This is the oil-filled tube of a small coil-over damper. Depths are measured down from the pivot of the top eye.

- Cap: internal thread M14 × 1, seats at depth 14. It clamps a rubber diaphragm by its 12.6 mm flange, which lies at depth 8.5; the diaphragm's cup is 9.9 mm across and hangs to 16.5.
- Spring: 13.6 mm inside, 17 outside. It pushes up with as much as 82 N, through a spacer ring whose top lies at depth 15.5.
- Piston: 9.9 mm across, on a 3 mm rod that leaves downward. The stroke is 28.5 mm, the bump rubber at its end gives another 1.5 mm, and the piston with its clips and rod end takes 4.6 mm more.
- Seals: two O-rings 3 × 1.5 on the rod, kept in by a screwed cap, M10 × 0.75, whose floor lies at depth 60.

Oil is 450 cSt silicone; there is grit outside. Two per robot, 40 a year.

The rod slides in this piece and oil fills it, so it is turned from acetal bar: dense, slippery and easy to thread. A printed tube could weep.

- **Chamber:** 10 mm bore from depth 8.5 to 53.6. Below the diaphragm that leaves 37.1 mm; stroke, bump rubber and piston take 34.6, so they never meet.
- **Wall:** 1.3 mm. The 12.6 mm barrel passes inside the spring with 0.5 mm to spare all round.
- **Collar:** 17.6 mm across, depth 14 to 15.5. The cap seats on top, which sets the squeeze on the diaphragm, and the spring's spacer pushes from below.
- **Guide:** 3 mm of 3.1 mm bore under the chamber steers the rod. Its upper face also stops the piston at full reach.
- **Gland:** 5.6 mm across and 3.4 long. It squeezes the 6 mm O-rings by 0.2 mm on each side and leaves them 0.4 mm endwise.
- **Threads:** both end in a relief, so the caps run fully home.

The part in CadQuery (millimetres):

```python
"""Rear damper body."""

import cadquery as cq

LEAD_IN = 0.4
NOSE = 60
CAP_END = 14
CAP_THREAD = (14, 1)
NOSE_THREAD = (10, 0.75)
BARREL_D, BARREL_BORE, BARREL_TOP = 12.6, 10, 8.5
COLLAR_D, COLLAR_END = 17.6, 15.5
GUIDE_L, GUIDE_BORE, GLAND_D, GLAND_L, NOSE_L = 3, 3.1, 5.6, 3.4, 5
CHAMFER = 0.5

top, nose = -BARREL_TOP, -NOSE
chamber_floor = NOSE - GUIDE_L - GLAND_L
nose_r, barrel_r, collar_r, cap_r = NOSE_THREAD[0] / 2, BARREL_D / 2, COLLAR_D / 2, CAP_THREAD[0] / 2
nose_relief_r, cap_relief_r = nose_r - 0.6, cap_r - 0.75

# (radius, z)
profile = [
    (GUIDE_BORE / 2, nose),
    (nose_r - CHAMFER, nose),
    (nose_r, nose + CHAMFER),
    (nose_r, nose + NOSE_L - 1.3),
    (nose_relief_r, nose + NOSE_L - 1.3),
    (nose_relief_r, nose + NOSE_L),
    (barrel_r, nose + NOSE_L),
    (barrel_r, -COLLAR_END),
    (collar_r, -COLLAR_END),
    (collar_r, -CAP_END),
    (cap_relief_r, -CAP_END),
    (cap_relief_r, -CAP_END + 1.3),
    (cap_r, -CAP_END + 1.3),
    (cap_r, top - CHAMFER),
    (cap_r - CHAMFER, top),
    (GUIDE_BORE / 2, top),
]

body = cq.Workplane("XZ").polyline(profile).close().revolve(360, (0, 0, 0), (0, 1, 0))

# the chamber and the gland's seat, each with a lead-in
body = body.faces(">Z").workplane().hole(BARREL_BORE, chamber_floor - BARREL_TOP)
body = body.faces(">Z").edges(cq.selectors.RadiusNthSelector(0)).chamfer(LEAD_IN)
body = body.faces("<Z").workplane().hole(GLAND_D, GLAND_L)
body = body.faces("<Z").edges(cq.selectors.RadiusNthSelector(0)).chamfer(LEAD_IN)

result = body
```
